Six of these hold a porcelain flange down on its gasket, each on an M12 stud 90 mm from the bushing's axis, and each must pass on 6.25 kN without bending its stud. From that axis and the mounting plate's top, the flange's rim has radius 79 at height 31 and leans out 2° downward, and its upper face rises inward at 10° to a trunk of radius 52; a hollow ring presses down from above, with the underside of its top at 41, a bore of radius 80.5, and round each stud a pocket of radius 17 at height 29 that closes by 3° upward. They are slipped in sideways under the lifted ring before the bushing is lowered over the studs, live outdoors, and 18,000 are needed a year.

The flange lies inside the stud circle, so the load tries to tip the piece and bend the stud. Two faces stop that: a heel reaches down the flange's rim to height 14, and a round back bears in the ring's pocket. Each has 0.2 mm of play, while the 14 mm hole leaves 1 mm round the stud, so the stud only pulls.

The nose reaches in to radius 69, 10 mm over the flange, and its underside follows the 10° slope. The body is solid and 30 mm high, which suits A356 in a gravity die rather than thin-wall pressure casting. Back and nose have 3° of draft. The cored hole has 2°, parallel to the leaning heel, which keeps the wall between them at about 3 mm over the heel's height.

The part in FreeCAD (millimetres):

```python
"""Clamping piece. Its origin is the foot of its stud."""

import math
import FreeCAD as App
import Part
from FreeCAD import Vector


def slope(degrees):
    return math.tan(math.radians(degrees))


DRAFT, CORE_DRAFT = 3, 2  # of forgings and castings
STUD_R = 90
FLANGE_R, FLANGE_RIM_Z, FLANGE_SLOPE = 79, 31, 10
EDGE = 1.5
RING_Z = 29
RING_H = 16
RING_BORE_R = 80.5
LOBE_R = 23
RING_WALL, RING_SKIRT = 4, 6
STUD_HOLE = 14
HEEL_R, HEEL_Z, NOSE_R, NOSE_TIP = 13, 14, 11, 69
CLAMP_PLAY = 0.2  # at heel and back
CLAMP_R = LOBE_R - RING_SKIRT - (FLANGE_RIM_Z - RING_Z) * slope(DRAFT) - CLAMP_PLAY
CLAMP_Z = RING_Z + RING_H - RING_WALL


def outline(origin, *corners):
    """A face through the corners; a third number rounds that corner."""
    points = [origin + Vector(c[0], 0, c[1]) for c in corners]
    bends = []
    for i, corner in enumerate(corners):
        p = points[i]
        if len(corner) == 3:
            radius = corner[2]
            back = (points[i - 1] - p).normalize()
            ahead = (points[(i + 1) % len(points)] - p).normalize()
            half = back.getAngle(ahead) / 2
            reach = radius / math.tan(half)
            middle = p + (back + ahead).normalize() * (radius / math.sin(half) - radius)
            bends.append((p + back * reach, middle, p + ahead * reach))
        else:
            bends.append((p,))
    edges = []
    for bend, following in zip(bends, bends[1:] + bends[:1]):
        if len(bend) == 3:
            edges.append(Part.Arc(*bend).toShape())
        edges.append(Part.LineSegment(bend[-1], following[0]).toShape())
    return Part.Face(Part.Wire(edges))


def flange_top(r):
    return FLANGE_RIM_Z + (FLANGE_R - r) * slope(FLANGE_SLOPE)


def flange_rim(z):
    """The rim leans like the clamps' drafted heels."""
    return FLANGE_R + (FLANGE_RIM_Z - z) * slope(CORE_DRAFT)


body_h = CLAMP_Z - FLANGE_RIM_Z
body = Part.makeCone(CLAMP_R, CLAMP_R - body_h * slope(DRAFT), body_h, Vector(0, 0, FLANGE_RIM_Z))
body = body.makeFillet(EDGE, [e for e in body.Edges if e.CenterOfMass.z > CLAMP_Z - 0.01])
nose = Part.makeCone(NOSE_R, NOSE_R - RING_H * slope(DRAFT), RING_H,
                     Vector(NOSE_TIP + NOSE_R - STUD_R, 0, FLANGE_RIM_Z))
heel = Part.makeCone(HEEL_R, CLAMP_R, FLANGE_RIM_Z - HEEL_Z, Vector(0, 0, HEEL_Z))
clamp = body.fuse(nose).removeSplitter().fuse(heel).removeSplitter()

crest, outer = CLAMP_Z + RING_WALL - 1, STUD_R + LOBE_R
centre, axis = Vector(-STUD_R, 0, 0), Vector(0, 0, 1)
section = outline(centre, (NOSE_TIP - 2, flange_top(NOSE_TIP - 2)),
                  (FLANGE_R + CLAMP_PLAY, flange_top(FLANGE_R + CLAMP_PLAY), 2),
                  (flange_rim(HEEL_Z) + CLAMP_PLAY, HEEL_Z, 1), (outer, HEEL_Z), (outer, CLAMP_Z),
                  (RING_BORE_R - 0.8, CLAMP_Z, 1), (RING_BORE_R - 1, crest, 1), (NOSE_TIP + 5, crest, 3))
# the seam of the revolved ring lies opposite the clamp
ring = section.rotated(centre, axis, 180).revolve(centre, axis, 360)
clamp = clamp.common(ring).removeSplitter()

hole_h = crest - HEEL_Z
hole = Part.makeCone(STUD_HOLE / 2, STUD_HOLE / 2 + hole_h * slope(CORE_DRAFT), hole_h, Vector(0, 0, HEEL_Z))
clamp = clamp.cut(hole).removeSplitter()

result = clamp
Part.show(result)
```
